- Covers the outer bearing of a track's idler wheel and turns with the wheel.
- Datum: wheel axis, at the floor of the hub's outer recess. The recess is 119 mm across and 17 mm deep.
- The bearing's seat, 35 mm across, opens in that floor.
- The hub has four M4 threads on a 60 mm circle.
- A fixed M8 bolt on the axis clamps the axle. Its head is 13 mm across and reaches from 1.9 mm below the floor to 6.1 mm above it. The washer beneath is 21 mm across and stays below the floor.
- The bolt must be reached with a key while the cap is on, to set the track's tension.
- Mud and splashes; about 140 rpm. 20 a year.

The cap carries no load. It keeps mud off the bearing and has to clear a bolt that stands still while the wheel turns. A flat disc is enough, laser-cut from 3 mm aluminium 6061 and anodised against the wet.

The centre hole is 15 mm, which leaves 1 mm all round the 13 mm head. The head stands 3.1 mm proud of the cap, so a key reaches it with nothing removed. The hole is smaller than the 21 mm washer, so the washer lies behind the cap and shields the gap. There is 1.9 mm between them.

At 76 mm across, the disc covers the 35 mm bearing seat and leaves 5.7 mm of metal outside the four 4.5 mm screw holes. It lies well inside the recess, so the wheel's rim protects it.

The part in CadQuery (millimetres):

```python
"""Idler cap."""

import cadquery as cq

CLEAR = {3: 3.4, 4: 4.5, 5: 5.5, 6: 6.6, 8: 9, 10: 11}

CAP_D, CAP_T = 76, 3


def make_hub_cap():
    return (
        cq.Workplane("XY")
        .circle(CAP_D / 2)
        .extrude(CAP_T)
        .faces(">Z")
        .workplane()
        .polarArray(60 / 2, 45, 360, 4)
        .hole(CLEAR[4])
    )


result = make_hub_cap().faces(">Z").workplane(origin=(0, 0, CAP_T)).hole(15)  # round the head of the axle's bolt
```
